- Closes the rear end of a robot's wrist, over two cable plugs.
- The wrist's end has a round recess, 77 mm across and 2 to 3 mm deep, round an opening of 56 mm. Four M3 threads lie in the recess on a 66 mm circle, at 45°.
- That end swings through a fork, and loose cables pass nearby: nothing may stand out of the recess.
- No load but handling; the wrist's mass counts against payload.
- Painted surroundings, dry room.
- 1,000 needed a year.

The recess allows a disc 2 mm thick, so I cut one of 76 mm, with 0.5 mm of air all round for the paint. It rests on a ring 10 mm wide.

Nothing may stand proud, so the screws are countersunk. An M3 flat head is 6.7 mm across here and its cone goes 1.66 mm deep, which the 2 mm sheet just holds. The 66 mm circle lies midway between the opening and the lid's edge, and leaves about 1.6 mm of flat on either side of each head.

The material is 5052-H32. In steel the lid would be nearly three times as heavy at the far end of the arm, for no gain. The blank is laser-cut, the four holes are drilled and countersunk in a jig so that the heads sit level, and the lid is tumbled and painted.

The part in CadQuery (millimetres):

```python
"""Wrist lid."""

import cadquery as cq

CLEAR = {3: 3.4, 4: 4.5, 5: 5.5, 6: 6.6, 8: 9}
LID_T = 2
WRIST_LID_D = 76
WRIST_LID_CIRCLE = 66

screw = 3
head = 1.12 * screw  # ISO 10642

lid = (
    cq.Workplane("XY")
    .circle(WRIST_LID_D / 2)
    .extrude(LID_T)
    .faces("<Z")
    .workplane()
    .polarArray(WRIST_LID_CIRCLE / 2, 45, 360, 4)
    .cskHole(CLEAR[screw], 2 * head, 90)
)

result = lid
```
